Car tyres stand in a row on a display rack, each resting between two parallel rails. This brief is for one rail. Lengths are from its middle, widths from its centre line.

- Both ends meet flat steel plates, 35 mm deep, whose faces are at ±750 mm. The plates close the ends completely.
- Tyres of 600 to 720 mm press on the upper inner edge. The worst case, spread evenly along the rail, is 557 N down and 490 N outward at once.
- It may bend 10 mm at most, in whatever direction.
- On each plate a bolt's 18 mm washer lies inboard, its edge 23 mm from the centre line. The plate ends 15.5 mm outboard.
- Wet tyres and rain.
- The rack should stay light enough for two people to lift.
- 8,000 a year.

The outward push nearly equals the weight, so the section must be stiff both ways. An upright 35 x 6 mm strip would bend 163 mm outward. Rectangular tube, 35 mm deep and 20 mm wide with a 2.5 mm wall, sags 3.3 mm and bows 7.3 mm outward as a simply supported beam: 8.0 mm together. The two bending stresses add up to about 118 MPa, well below the 355 of S355 steel.

At 35 mm deep it matches the end plates. Its 20 mm width leaves 13 mm to the washer and 5.5 mm to the plate's outer end, enough for a weld seam. The corners have a 3.5 mm radius, which is kind to the treads.

The tube is sawn square to 1,500 mm. Since the plates seal it, a 4 mm hole in the underside, 50 mm from each end, vents it during welding and baking and later drains it. It is powder-coated after welding.

The part in CadQuery (millimetres):

```python
"""Rail."""

import cadquery as cq

RAIL_L, RAIL_W, RAIL_H, RAIL_R = 1500, 20, 35, 3.5
RAIL_WALL = 2.5
VENT_D, VENT_X = 4, 700  # weld vents and drains in the underside

bore = (
    cq.Workplane("XY")
    .box(RAIL_L, RAIL_W - 2 * RAIL_WALL, RAIL_H - 2 * RAIL_WALL)
    .edges("|X")
    .fillet(RAIL_R - RAIL_WALL)
)
vents = (
    cq.Workplane("XY")
    .pushPoints([(-VENT_X, 0), (VENT_X, 0)])
    .circle(VENT_D / 2)
    .extrude(-RAIL_H)
)

result = (
    cq.Workplane("XY")
    .box(RAIL_L, RAIL_W, RAIL_H)
    .edges("|X")
    .fillet(RAIL_R)
    .cut(bore)
    .cut(vents)
)
```
